Hot wires run along the top of a prosthetic forearm. This part covers them and lets their heat out.

Millimetres; y 0 is the wrist face, y runs toward the fingers, x from the midline, z upward.

- It stands on a plate 76 wide. The plate's rails are flush at x ±38 with their top at z 15, from y -54.3 to -262.7. Beyond them, to y -23 and -299, its top face is at z -2.
- M3 nuts: y -35.5 and -283, z 3, behind faces at x ±35.3.
- Wrist: a 68 x 40 oval ending at y -7. Its T key, from z 14 up, is 12 wide to y -13, then 44 wide to y -19.5.
- Two loose covers over spools have flat tops at z 20.9, x ±24, from y -78.5 to -108.5 and -227.5 to -257.5. They may lift by 0.2 at most.
- A fan centred at y -196.5 blows 28 m³/h upward.
- Inside air 46 °C. Between the spools the plate reaches z 21 at x ±33.
- Yearly need: 10.

It is a long, thin arch beside hot wire. Sintered PA12 bears that warmth and needs no mould.

- The wall is 1.2 mm. The lower edge rests on the rails at z 15. At both ends the cover reaches down to the plate, with four corner tabs where the screws are. Pads thicken the tabs to 2.4 mm for the countersinks.
- The nose tapers to the wrist's oval. It is solid above z 13.7, so that the T slot, with 0.3 mm of play, has material round it.
- Four vents of 6.5 x 100 mm lie above the fan. Their 2,600 mm² passes 28 m³/h at 3 m/s.
- Four ribs, 1.4 mm wide and 24 mm long, reach down to z 20.0. Once filed to fit, they leave the spool covers 0.1 mm, so no separate fastener is needed there. They stand at x ±14.4, between the vents. Sintering holds only about ±0.3 mm, though, and three sintered parts set this gap: the ribs, the spool covers and the plate under both. With ribs that end at z 21.0 it could come out anywhere from a clash to 1.0 mm, five times the lift allowed. These are 1.0 mm longer, so that even then no gap is left at first; each is then filed, with putty on the spool covers as a gauge, until 0.1 mm is left.

CAD program (FreeCAD, mm):

```python
"""Top shell."""

import math
import FreeCAD as App
import Part
from FreeCAD import Vector


class Oval:
    """Arched above and below, with round corners."""

    def __init__(self, half, top, bottom, sag, corner):
        self.half, self.top, self.bottom, self.sag, self.corner = half, top, bottom, sag, corner


NOSE = Oval(34, 20, -20, 6, 11)
BODY = Oval(38, 30, -29, 9, 5)
RING_LENGTH, NOSE_LENGTH = 7, 16
LEAD_IN = 0.5  # chamfer at the mouths of slots, notches and sockets
KEY_STEM, KEY_BAR = 6, 6.5  # the wrist's T keys along the arm
UPPER_KEY = (12, 44)
UPPER_KEY_Z = 14
FRONT = -RING_LENGTH - NOSE_LENGTH
LENGTH, END_ROUND = 276, 4
WALL = 1.2
PLAY = 0.3
FLOOR_TOP = -2
RAIL_TOP = 15
NOTCH_FIRST = 40.5
NOTCH_PITCH = 19
TABS = ((0, 31), (240, LENGTH))  # the top shell's corner tabs
SHELL_SCREWS = (12.5, 260)
UPPER_SCREW_Z = 3
SHELL_PAD, SHELL_PAD_SIZE = 1.2, 9  # thickens the wall behind each countersink
VENTS, VENT_X, VENT_WIDTH = (124, 224), (-20.5, -8.5, 8.5, 20.5), 6.5
M3_CLEAR = 3.4
M3_SINK = 6.5
SPOOL_NOTCHES = (2, 9)
SPOOLS = tuple(NOTCH_FIRST + NOTCH_PITCH * k for k in SPOOL_NOTCHES)
SPOOL_END = 8
GROOVE_PITCH = 3.6
SPOOL_PITCH = 4 * GROOVE_PITCH
CAP_LENGTH = 30
CAP_TOP = 20.9
CAP_PAD = (1.4, 24)
CAP_PLAY = 0.1
CAP_SPARE = 1  # extra length of the ribs over the spool caps, to be filed until that play is left
FIN_X = [k * SPOOL_PITCH for k in (-1, 0, 1)]


def oval(o, y, inset=0):
    """The outline square to the arm at y."""
    half, top, bottom = o.half - inset, o.top - inset, o.bottom + inset
    sag = o.sag * half / o.half
    r = o.corner - inset
    radius = (half ** 2 + sag ** 2) / (2 * sag)  # of the arches
    rise = math.sqrt((radius - r) ** 2 - (half - r) ** 2)  # from an arch's centre to its corners' centres
    turn = math.atan2(rise, half - r)

    def corner(side, way):
        """Start, middle and end of a round corner, from the side to the arch."""
        centre = top - radius if way > 0 else bottom + radius
        return [Vector(side * (half - r + r * math.cos(t)), y, centre + way * (rise + r * math.sin(t)))
                for t in (0, turn / 2, turn)]

    a, b, c, d = corner(1, 1), corner(-1, 1), corner(-1, -1), corner(1, -1)
    curves = [
        Part.Arc(a[2], Vector(0, y, top), b[2]),
        Part.Arc(b[2], b[1], b[0]),
        Part.LineSegment(b[0], c[0]),
        Part.Arc(c[0], c[1], c[2]),
        Part.Arc(c[2], Vector(0, y, bottom), d[2]),
        Part.Arc(d[2], d[1], d[0]),
        Part.LineSegment(d[0], a[0]),
        Part.Arc(a[0], a[1], a[2]),
    ]
    return Part.Wire([curve.toShape() for curve in curves])


def block(x, y, z):
    """A box between two values on each axis."""
    x, y, z = sorted(x), sorted(y), sorted(z)
    return Part.makeBox(x[1] - x[0], y[1] - y[0], z[1] - z[0], Vector(x[0], y[0], z[0]))


WIDE = (-50, 50)
SIDES = (-1, 1)
NOSE_Y = -RING_LENGTH


def trunk(inset=0):
    """The straight part of the forearm, with its rounded elbow end."""
    length = LENGTH - inset
    body = Part.Face(oval(BODY, FRONT, inset)).extrude(Vector(0, -length, 0))
    end = [e for e in body.Edges if e.CenterOfMass.y < FRONT - length + 0.01]
    return body.makeFillet(END_ROUND - inset, end)


def nose(inset=0):
    """The taper from the forearm down to the wrist."""
    return Part.makeLoft([oval(NOSE, NOSE_Y, inset), oval(BODY, FRONT, inset)], True, True)


def t_section(widths, z, play=0):
    stem, bar = (w / 2 + play for w in widths)
    neck, end = NOSE_Y - KEY_STEM + play, NOSE_Y - KEY_STEM - KEY_BAR - play
    points = [(-stem, NOSE_Y), (-stem, neck), (-bar, neck), (-bar, end), (bar, end), (bar, neck), (stem, neck), (stem, NOSE_Y), (-stem, NOSE_Y)]
    return Part.makePolygon([Vector(x, y, z) for x, y in points])


def t_slot(widths, z, way):
    """The slot for a T key, with its mouth at z."""
    sections = [t_section(widths, z, PLAY + LEAD_IN)]
    sections += [t_section(widths, z + way * depth, PLAY) for depth in (LEAD_IN, BODY.top)]
    return Part.makeLoft(sections, True, True)


def shell_screws(z):
    """Frames on the heads of four shell screws, z pointing outward."""
    return [App.Placement(Vector(side * BODY.half, FRONT - at, z), App.Rotation(Vector(0, 1, 0), side * 90))
            for at in SHELL_SCREWS for side in SIDES]


def shell_pads(z):
    half = SHELL_PAD_SIZE / 2
    return [block((side * (BODY.half - WALL / 2), side * (BODY.half - WALL - SHELL_PAD)), (FRONT - at - half, FRONT - at + half), (z - half, z + half))
            for at in SHELL_SCREWS for side in SIDES]


def sunk_hole(d, head, depth):
    """A countersunk hole, down from z = 0."""
    sink = (head - d) / 2
    shank = Part.makeCylinder(d / 2, depth - sink, Vector(0, 0, -depth))
    cone = Part.makeCone(d / 2, head / 2, sink, Vector(0, 0, -sink))
    return shank.multiFuse([cone, Part.makeCylinder(head / 2, 5)]).removeSplitter()


def cap_places():
    """The middle of each cap along the arm; it stands in the notch beyond its spool."""
    return [FRONT - at + way * (NOTCH_PITCH + (SPOOL_END - CAP_LENGTH) / 2) for at, way in zip(SPOOLS, (1, -1))]


def make_top_shell():
    shell = trunk().fuse(nose()).removeSplitter()
    shell = shell.common(block(WIDE, (NOSE_Y - PLAY, FRONT - LENGTH - 10), (FLOOR_TOP, BODY.top + 10)))
    shell = shell.cut(trunk(WALL))
    shell = shell.cut(nose(WALL + 0.4).common(block(WIDE, (0, FRONT), (-50, UPPER_KEY_Z - PLAY))))
    shell = shell.cut(block(WIDE, (FRONT - TABS[0][1], FRONT - TABS[1][0]), (FLOOR_TOP, RAIL_TOP)))  # the rails show between the tabs
    shell = shell.cut(t_slot(UPPER_KEY, UPPER_KEY_Z - PLAY, 1))
    for x in VENT_X:
        shell = shell.cut(block((x - VENT_WIDTH / 2, x + VENT_WIDTH / 2), (FRONT - VENTS[0], FRONT - VENTS[1]), (RAIL_TOP, RAIL_TOP + BODY.top)))
    shell = shell.multiFuse(shell_pads(UPPER_SCREW_Z)).removeSplitter()
    # over the spool caps
    width, length = CAP_PAD
    bottom = CAP_TOP + CAP_PLAY - CAP_SPARE
    limit = trunk(WALL / 2)
    pads = [block((x - width / 2, x + width / 2), (y - length / 2, y + length / 2), (bottom, bottom + BODY.top)).common(limit)
            for y in cap_places() for x in FIN_X[::2]]
    shell = shell.multiFuse(pads).removeSplitter()
    hole = sunk_hole(M3_CLEAR, M3_SINK, WALL + SHELL_PAD + PLAY)
    for place in shell_screws(UPPER_SCREW_Z):
        shell = shell.cut(hole.transformed(place.toMatrix()))
    return shell.removeSplitter()


result = make_top_shell()
Part.show(result)
```
